In an outer-rotor drone motor, 28 magnet poles need a path for their flux and a carrier that spins with them at up to 6,800 rpm. The magnet ring is 55.56 mm outside and lies from 6.5 to 15.5 mm above the motor's mounting face. Above it, the rotor's top has a ledge at 18.8 mm and a 55.54 mm spigot that hangs down to 17.3 mm. Below it, a fixed flange ends at 3.5 mm. The joint to the top passes 0.8 N m. The outside may grow to 62 mm, but mass at this radius slows the motor's response. The motor runs outdoors, open to light rain; 9,000 are needed a year.

Flux needs iron, so this ring is mild steel although the rest of such a rotor can be aluminium. It is turned and bored from steel tube in one chucking and parted off, which keeps the bore true and wastes little bar. Bare, it would rust in the rain, so it is painted black with the bore masked: the 0.02 mm a side round the magnets is for adhesive. The strips of bore still bare once magnets and top are bonded in get a coat of varnish.

The 55.6 mm bore takes magnets and spigot with room for adhesive. About 0.9 mm of the spigot's height is bonded: 0.8 N m at 27.8 mm radius is 29 N over some 157 mm², or 0.2 MPa.

The wall is 1.2 mm. Half a pole, 3.1 mm of circumference, turns into that wall, so the flux is packed about 2.6 times and the steel works near saturation. A wall twice as thick would relieve it but add about 25 g at the rim. I accept the thin one, and the motor's torque has to be confirmed on the bench.

The ring reaches down to 4.2 mm, leaving 0.7 mm over the fixed flange, so it also shields the magnets.

CAD program (FreeCAD, mm):

```python
"""Yoke. Its lower end is z = 0, which lies 4.2 above the motor's mounting face."""

import FreeCAD as App
import Part
from FreeCAD import Vector

BELL_D = 58
YOKE_BORE = 55.6
YOKE_Z = 4.2
YOKE_TOP = 18.8


def lathe_section(points):
    """Half a section, as (radius, height), for a revolve about z."""
    corners = [Vector(r, 0, z) for r, z in points]
    return Part.Face(Part.makePolygon(corners + corners[:1]))


high, bore = YOKE_TOP - YOKE_Z, YOKE_BORE / 2
section = lathe_section([(bore, 0), (BELL_D / 2, 0), (BELL_D / 2, high), (bore + 0.3, high), (bore, high - 0.3)])
yoke = section.revolve(Vector(0, 0, 0), Vector(0, 0, 1), 360)

result = yoke
Part.show(result)
```
